A robot's wrist swings ±120° in a fork. On the right it runs on a ball bearing, and two motor leads with small plugs must pass through the middle of that pivot. Design the pivot; it goes in from outside after the wrist is in place.

Distances run inward from the outer face of the fork's right ear. The ear is 10 mm thick, with a 39 mm bore and four M3 threads on a 46 mm circle. The bearing, 35 × 44 × 5 mm, sits in the wrist from 11.5 to 16.5 mm. A shim ring of 0.3 to 0.7 mm goes against it to take out end play. A plastic cable sleeve, 28 mm outside, is pressed into the pivot.

A 6 mm stop pin is pressed into the ear, 30 mm from the axis, and the pivot must also keep it from working out. Radial load is about 200 N at rest; allow 600 N. 400 a year, with light coolant mist.

The pivot is a flanged hollow stub, turned from C45 and blackened. Spigot and journal are cut in one chucking, so the bearing runs true to the ear's bore.

The spigot is 0.04 mm under 39 mm and ends 11 mm in. That leaves 0.5 mm before the bearing for the shim ring. The journal beyond is 0.02 mm under 35 mm, so the inner ring slides on by hand and the shim can set the end play.

The bore is 28 mm, for the sleeve. The journal keeps a wall of 3.5 mm. With 600 N acting 3 mm from its root, the stress is 1,800 / 2,485, under 1 MPa, so the cable's room sets the size, not strength.

The flange is 57 mm across and 3 mm thick. Inside its chamfer it still laps the stop pin's hole by 1 mm, which keeps the pin in. Four countersunk M3 lie flush in it, clear of the leads.

The model, in build123d:

```python
"""Wrist stub."""

import math
from typing import NamedTuple
from build123d import *

LEAD = 0.5  # lead-in chamfer
PILOT_PLAY = 0.04
JOURNAL_PLAY, END_FLOAT = 0.02, 0.5  # the journal's play in the bearing's inner ring, and the room for the shim ring
SEAM = 0.5  # how far the bearing lies inside the wrist's face
PITCH = {2.5: 0.45, 3: 0.5, 4: 0.7, 5: 0.8, 6: 1, 8: 1.25, 10: 1.5, 12: 1, 20: 1.5}  # M12 and M20 are fine threads
CLEARANCE = {2.5: 2.9, 3: 3.4, 4: 4.5, 5: 5.5, 6: 6.6, 8: 9, 10: 11}
DOWEL_SLOT = 0.5
J5_BEARING = (35, 44, 5)
FORK_SPLIT = 44
STUB = (57, 3, 39, 28)
STUB_PCD = 46
WRIST_HALF = 33
Z = Vector(0, 0, 1)


class Holes(NamedTuple):
    """at: points where the screw's head bears, or the mouths; out: the way the tool comes from; depth: of the full size."""
    at: list
    out: Vector
    d: float
    depth: float
    kind: str = "drill"  # drill, tap or ream
    counterbore: tuple = ()  # diameter, height above the points
    countersink: float = 0


class Bore(NamedTuple):
    """steps: diameter, depth from the mouth, lead-in chamfer."""
    at: Vector
    out: Vector
    steps: list


class Notches(NamedTuple):
    """Open slots round screw heads: at, the middle of each floor; ways, where each runs out."""
    at: list
    ways: list
    out: Vector
    width: float
    height: float
    length: float


class Slot(NamedTuple):
    """A dowel's slot: at, the middle of its mouth; way, along its length."""
    at: Vector
    way: Vector
    out: Vector
    width: float
    depth: float


class Turned(NamedTuple):
    """Steps of diameter, from, to, along z."""
    outside: list
    inside: list
    edge: float = 0  # a wider chamfer on the last outer edge


def circle(plane, z, pcd, count, start=None):
    start = 180 / count if start is None else start
    return [plane.from_local_coords(Vector(pcd / 2, 0, z).rotate(Axis.Z, start + k * 360 / count)) for k in range(count)]


def clear(at, out, screw, depth, counterbore=(), sunk=False):
    return Holes(at, out, CLEARANCE[screw], depth, "drill", counterbore, round(2.24 * screw + 0.04, 1) if sunk else 0)


STUB_LENGTH, STUB_END = FORK_SPLIT - WRIST_HALF + SEAM - END_FLOAT, FORK_SPLIT - WRIST_HALF + SEAM + J5_BEARING[2]
WRIST_STUB = Turned([(STUB[0], -STUB[1], 0), (STUB[2] - PILOT_PLAY, 0, STUB_LENGTH), (J5_BEARING[0] - JOURNAL_PLAY, STUB_LENGTH, STUB_END)],
                    [(STUB[3], -STUB[1], STUB_END)])
WRIST_STUB_FEATURES = [clear(circle(Plane.XY, -STUB[1], STUB_PCD, 4), -Z, 3, STUB[1], sunk=True)]


def spun(profile):
    """A solid of revolution about z through points (r, z)."""
    points = [p for p, q in zip(profile, profile[1:] + profile[:1]) if math.dist(p, q) > 1e-6]
    return Solid.revolve(Face(Wire.make_polygon([(r, 0, z) for r, z in points])), 360, Axis.Z)


def outline(circles, inset=0.0):
    """Circles (u, v, r) joined by their tangents, anticlockwise; a negative radius is a hollow."""
    rounds, lines = [(Vector(u, v), r - inset) for u, v, r in circles], []
    for (a, ra), (b, rb) in zip(rounds, rounds[1:] + rounds[:1]):
        normal = (b - a).normalized().rotate(Axis.Z, -math.degrees(math.acos((ra - rb) / (b - a).length)))
        lines.append((a + normal * ra, b + normal * rb))
    return Wire([edge for (a, b), (c, _) in zip(lines, lines[1:] + lines[:1]) for edge in (Edge.make_line(a, b), Edge.make_tangent_arc(b, b - a, c))])


def drilling(holes):
    """Diameter and depth of the drill that a hole takes."""
    if holes.kind == "tap":
        return round(holes.d - PITCH[holes.d] + 0.01, 2 if holes.d == 2.5 else 1) - 0.01 * (holes.d == 2.5), holes.depth + 2 * PITCH[holes.d]
    return (holes.d - 0.2, holes.depth + 1) if holes.kind == "ream" else (holes.d, holes.depth)


def slot_floor(slot):
    return Plane(slot.at - slot.out * slot.depth, slot.way, slot.out) * outline([(side * DOWEL_SLOT / 2, 0, slot.width / 2) for side in (1, -1)])


def cutters(features):
    """The solids that holes, bores, notches and slots take out."""
    out = []
    for f in features:
        if isinstance(f, Bore):
            profile, top = [(0, 0)], 0
            for d, depth, lead in f.steps:
                profile += [(d / 2 + lead, -top), (d / 2, -top - lead), (d / 2, -depth)]
                top = depth
            out.append(Plane(f.at, z_dir=f.out) * spun(profile + [(0, -top)]))
        elif isinstance(f, Notches):
            shape = Solid.extrude(Face(outline([(0, 0, f.width / 2), (f.length, 0, f.width / 2)])), Z * f.height)
            out += [Plane(at, way, f.out) * shape for at, way in zip(f.at, f.ways)]
        elif isinstance(f, Slot):
            out.append(Solid.extrude(Face(slot_floor(f)), f.out * f.depth))
        else:
            (drill, deep), (wide, high), r = drilling(f), f.counterbore or (f.countersink or f.d, 0), f.d / 2
            sink = f.countersink / 2 - r if f.countersink else 0
            point = drill / 2 * math.tan(math.radians(20))
            shape = spun([(0, high), (wide / 2, high), (wide / 2, 0), (r, -sink), (r, -f.depth), (drill / 2, -f.depth), (drill / 2, -deep), (0, -deep - point)])
            out += [Plane(at, z_dir=f.out) * shape for at in f.at]
    return out


def contour(steps, side, edge=0.0):
    """Points (r, z) along steps, with a lead-in on every edge that stands out; side is 1 outside and -1 in a bore."""
    points = []
    for k, (d, z0, z1) in enumerate(steps):
        for z, way, neighbour in ((z0, 1, steps[k - 1] if k else None), (z1, -1, steps[k + 1] if k + 1 < len(steps) else None)):
            proud = neighbour is None or side * (d - neighbour[0]) > 0
            lead = edge if edge and z == steps[-1][2] else proud * (LEAD if z1 - z0 > 1.6 else 0.3)
            points += [(d / 2 - side * lead, z), (d / 2, z + way * lead)][::way]
    return [p for p, q in zip(points, [None] + points) if p != q]


def turned_profile(shape):
    outside, inside = contour(shape.outside, 1, shape.edge), contour(shape.inside, -1)
    d, floor, _ = shape.inside[0]
    if floor > outside[0][1]:  # a blind recess
        inside[:2] = [(0, outside[0][1]), (0, floor), (d / 2, floor)]
    return outside + inside[::-1]


shape = WRIST_STUB
features = WRIST_STUB_FEATURES

with BuildPart() as piece:
    with BuildSketch(Plane.XZ):
        Polygon(*turned_profile(shape), align=None)
    revolve(axis=Axis.Z)
    if features:
        add(cutters(features), mode=Mode.SUBTRACT)

result = piece.part
```
